- Links the lower cone and the upper knob that centre a film roll, so that both turn as one.
- It turns round a fixed upright pin, Ø16 mm, without touching it.
- Datum: the lower cone's underside.
- Cone: acetal, 52 mm tall. Its lowest 10 mm run on the pin; above that it is bored to suit this part.
- Knob: acetal, 76 mm tall, its top 382.5 mm above the datum. Its uppermost 20 mm run on the pin; below that it is bored to suit. Its slimmest outside diameter there is 52 mm.
- A washer screwed to the pin's upper end keeps the knob on. It stands still, 0.5 mm above the knob.
- Loads: the 20 kg roll rests on the cone, not on this part. Film drag twists it lightly, and screw points in cone and knob press on its outside.
- 400 a year, indoors.

Cone and knob run on the pin themselves, so this part only has to hold them apart and turn them together. A plain length of steel tube does that, sawn square and zinc plated, with no machining.

Ø22 × 2 mm tube has an 18 mm bore. That leaves 1 mm of air round the pin. It also leaves about 15 mm of acetal round the tube where cone and knob are slimmest, enough to thread for set screws. The 2 mm wall takes the points of those screws, which pass on the light twist.

The length follows from the two seats. The tube starts 10 mm above the datum and ends 20 mm below the knob's top, at 362.5 mm, so it is 352.5 mm long. Both ends butt against the seats' floors, which sets the knob's height without measuring. It is sawn to +0/−0.5 mm, as a tube 0.5 mm too long would press the knob against the fixed washer above it and brake the roll.

The model, in CadQuery:

```python
"""Spindle tube. z runs up from its lower end, which stands 10 mm above the cone's underside."""

import cadquery as cq

SPINDLE_D = 22
SPINDLE_WALL = 2
SPINDLE_L = 385
KNOB_L = 76
CONE_BUSH = 10
THRUST_T = 2
KNOB_Z, KNOB_BUSH = SPINDLE_L - KNOB_L - 0.5, 20
outside = SPINDLE_D
inside = SPINDLE_D - 2 * SPINDLE_WALL
length = KNOB_Z + KNOB_L - THRUST_T - CONE_BUSH - KNOB_BUSH

result = cq.Workplane("XY").circle(outside / 2).circle(inside / 2).extrude(length)
```
